Close the rear of a steel electrics box on a mower. Datum in mm: the box's centre plane and the deck's top; x is right as seen from the front.

The side walls are 2 thick, 328 apart inside, and end flush with this wall's outer face. The lid slopes down to the rear, with its underside 151.5 above the deck at that face. Its rear lip, 316 wide, hangs down outside this wall, 1 clear of it, to 137 above the deck. Its side flanges hang inside the side walls, down to 138 above the deck near the back. The wall carries a radio receiver on M3 screws at x -135 and -95, height 107; an aerial with a 6.35 thread at x -50, height 107; and two relays on M5 screws at x 55 and 105, height 113. These weigh little, but the engine shakes them. Rain and washing water run down the outside, and some gets in. We build 600 boxes a year.

The wall has to stiffen the open ends of the sides as well as close them. I fold it from 2 mm DC01, the same gauge as the sides, with a 22 mm flange at each end that lies flat against the side wall for spot welds.

The flanges stop 132 mm above the deck, 6 mm below the lid's own flanges. Above that the wall goes on flat to 150 mm, 1.5 mm short of the lid. The lid's lip covers that gap except for the last 6 mm at each side, where the lid's corners are cut away and water gets in. A block of closed-cell foam must be glued into each rear corner of the lid, so that it is squeezed against this wall and the side wall. The bend reliefs also leave a hole 6 mm wide and 2 mm high at each upper corner, below the lip, and from it a slit 0.5 mm wide runs up beside the side wall to this wall's top. Left open, they let washing water in. So each corner is welded shut from the hole to the top, after the spot welds and before the box is coated. The model shows the wall before welding, and still lacks the foam.

It starts 0.5 mm above the deck, so water drains out. The holes are plain clearance holes: 3.4 mm for the receiver, 5.5 mm for the relays and 6.8 mm for the aerial, which stands outside the steel. Everything is laser-cut before the two bends.

The model, in CadQuery:

```python
"""Box back, in the mower's coordinates: z is up from the ground, with the deck's top at z = 155, and y runs to the rear, with the wall's outer face at y = 443."""

import cadquery as cq

DECK_Z = 155
SHEET_T = 2
BOX_X = 166
BOX_Y = (220, 443)
SLOPE_Z = 309
FLANGE_W = 22
RECEIVER, RELAYS, AERIAL = (-115, 262), [(55, 268), (105, 268)], (-50, 262)  # on the back wall
CLEAR = {3: 3.4, 4: 4.5, 5: 5.5, 6: 6.6, 8: 9, 10: 11}  # clearance holes


def both(size, middle=0):
    return (middle - size / 2, middle + size / 2)


RECEIVER_SCREWS = [(x, RECEIVER[1]) for x in both(40, RECEIVER[0])]

x, back, t, top = BOX_X - SHEET_T, BOX_Y[1], SHEET_T, SLOPE_Z - 4


def plate(width, z0, z1):
    """A flat piece of the back wall, from z0 to z1."""
    return (
        cq.Workplane("XZ", origin=(0, back, (z0 + z1) / 2))
        .rect(width, z1 - z0)
        .extrude(t)
    )


wall = (
    cq.Workplane("XY", origin=(0, 0, DECK_Z + 5))
    .polyline([
        (x, back - FLANGE_W), (x, back), (-x, back), (-x, back - FLANGE_W),
        (-x + t, back - FLANGE_W), (-x + t, back - t), (x - t, back - t), (x - t, back - FLANGE_W),
    ])
    .close()
    .extrude(SLOPE_Z - FLANGE_W - (DECK_Z + 5))
)
wall = wall.edges("|Z").edges(">>Y[-2]").fillet(t)
wall = wall.edges("|Z").edges(">Y").fillet(2 * t)

wall = wall.union(plate(2 * x - 4 * t - 4, DECK_Z + 0.5, top))
wall = wall.union(plate(2 * x - 1, SLOPE_Z - FLANGE_W + t, top))  # the reliefs below its ends, and the slits beside them, are welded shut before coating

for points, d in ((RECEIVER_SCREWS, CLEAR[3]), (RELAYS, CLEAR[5]), ([AERIAL], 6.8)):
    wall = wall.cut(cq.Workplane("XZ", origin=(0, back, 0)).pushPoints(points).circle(d / 2).extrude(t))

result = wall
```
